Please design the lower panel of a folding linkage that lets a robot's drive link circle but not move sideways. x is measured outward from the robot's mid-plane.

At its top it hinges to an upright strip, along x 0.8 to 26.8. The strip has a boss from x 16.3 to 22.1 that reaches 1.4 mm past the hinge line. At its bottom, 7.5 mm from the first hinge, it hinges to an upright plate that spans x 4.2 to 26.8. That plate has an ear from x 14.4 to 22.2, standing 4 mm above the hinge line, and the drive link's end passes through the ear. This end is level, 0.7 mm thick and up to 7 mm wide, from x 14.8 to 21.8, with its top 2 mm above the hinge line.

Both neighbours are 0.7 mm thick. Each hinge is a web of 0.1 mm cloth, glued to both panels across the gap between them: the upper one on one face of this panel, the lower one on the other. The panel swings between about 18° and 60° from plumb, 730 times a minute. The feet may push it sideways with up to 0.7 N. We need 200,000 a year, for both sides of the robot.

Sideways stiffness comes from long hinges, so the panel keeps the full width at the top, 26 mm, and most of the bottom on both sides of the ear. It is flat 0.7 mm PET from a die, and turns over to serve the other side.

Two cut-outs make room for the neighbours. A notch, 7.4 mm wide at the edge and 1.9 mm deep, clears the boss. A window from x 13.2 to 22.8, reaching 4.2 mm up from the lower hinge, clears the ear and the link's end. With the panel at 60° the window's top is only 2.1 mm above the lower hinge, and clears the link by about 0.1 mm. What remains between them is a bridge 1.25 mm high, which joins the panel's inner and outer legs. It is the weakest section.

The hinge edges are set back 0.15 mm from their lines, so they nearly meet the neighbours' edges and can bear on them. The lower inner corner is cut off at a slant.

The model, in build123d:

```python
"""Lower link. About its upper hinge: X across the robot, Y up the panel. A bridge joins its two legs between notch and window."""

from math import radians, tan
from build123d import *

SHEET = 0.7
GAP = 0.15
LOWER = 7.5
END_IN = 0.8
END_OUT = 26.8
FLAP_IN = 4.2
TIE_X = 19.2
NOTCH_W = 7.4
NOTCH_DEPTH = 1.9
SLOT_IN, SLOT_OUT, SLOT_TOP = 13.2, 22.8, 4.2  # the lower link's window for the drive link's end


def ring(items):
    return list(zip(items, [*items[1:], items[0]]))


def fitted(corners):
    """Corners (point, radius) with each radius cut down to what its two edges allow, and how far its arc reaches."""
    out = []
    for k, (point, radius) in enumerate(corners):
        near = corners[k - 1], corners[(k + 1) % len(corners)]
        slope = tan(radians((near[0][0] - point).get_angle(near[1][0] - point)) / 2)
        reach = min(radius / slope, *((p - point).length * (0.49 if r else 0.9) for p, r in near))
        out.append((point, reach * slope, reach))
    return out


def contour(corners):
    """The closed wire through corners (point, radius)."""
    edges, ends = [], []
    for k, (point, radius, reach) in enumerate(fitted(corners)):
        back, forth = ((corners[j % len(corners)][0] - point).normalized() for j in (k - 1, k + 1))
        ends.append((point + back * reach, point + forth * reach))
        if radius:
            edges.append(Edge.make_tangent_arc(ends[-1][0], -back, ends[-1][1]))
    return Wire([*edges, *(Edge.make_line(a[1], b[0]) for a, b in ring(ends))])


def outline(corners):
    """A face for a sketch, from corners (x, y) or (x, y, radius)."""
    face = Face(contour([(Vector(*c[:2]), c[2] if len(c) > 2 else 0) for c in corners]))
    return face if face.normal_at().Z > 0 else -face


def notch(edge, way):
    """Corners (x, y) that cut into a link from its edge at the knee, from inside to outside."""
    inside, outside, depth = TIE_X - NOTCH_W / 2, TIE_X + NOTCH_W / 2, way * NOTCH_DEPTH
    return [(inside, edge), (inside + 1, edge + depth), (outside - 1, edge + depth), (outside, edge)]


low = GAP - LOWER
window = [(SLOT_OUT, low), (SLOT_OUT, SLOT_TOP - LOWER, 1), (SLOT_IN, SLOT_TOP - LOWER, 0.5), (SLOT_IN, low)]
with BuildPart() as panel:
    with BuildSketch():
        add(outline([(END_IN, -GAP), *notch(-GAP, -1), (END_OUT, -GAP), (END_OUT, low), *window, (FLAP_IN, low), (END_IN, -2)]))
    extrude(amount=SHEET / 2, both=True)

result = panel.part
```
